- Keeps a lever at its distance from a hinge bearing in a balanced arm, and passes on the clamping force of the shaft's end screw.
- Shaft: 29.98 across.
- Gap to fill: 20.5 between the bearing's inner ring and the lever's flat face.
- The inner ring's face reaches 42 across. The outer ring begins at 42.6 and turns against it, so it must not be touched.
- The lever's face is at least 50 across.
- Clamping force: up to 27 kN along the shaft.
- Indoors, under covers.
- 480 a year.

The part is a short column in compression that may touch only the inner ring. A sleeve turned from aluminium bar and faced to 20.5 mm does this; the length is the one size that matters, since it sets the lever's place.

The bore of 30.1 mm slides over the shaft with 0.12 mm to spare. An outside of 38 mm stays 2.3 mm clear of the turning outer ring all round.

Inside the 0.5 mm chamfers the end face runs from 31.1 to 37 mm, which is 316 mm². The full 27 kN gives 85 MPa there, about a third of the alloy's yield, so steel isn't needed. It sits under covers and stays bare.

The part in FreeCAD (millimetres):

```python
"""Hinge spacer."""

import FreeCAD as App
import Part
from FreeCAD import Vector

BEARING_LAND = 38
LEVEL_Z = 35.5
LEVEL_EYE = (10, 28, 14, 70, 36)
BLOCK_HALF = 22


def sleeve(bore, outside, z0, z1, edge=0.5):
    base = Vector(0, 0, z0)
    tube = Part.makeCylinder(outside / 2, z1 - z0, base).cut(Part.makeCylinder(bore / 2, z1 - z0, base))
    return tube.makeChamfer(edge, [e for e in tube.Edges if isinstance(e.Curve, Part.Circle)])


CRANK_Z = LEVEL_Z + LEVEL_EYE[2] / 2  # the lever's face; z counts from the hinge's middle, and the bearing's face is at BLOCK_HALF

spacer = sleeve(30.1, BEARING_LAND, BLOCK_HALF, CRANK_Z)

result = spacer
Part.show(result)
```
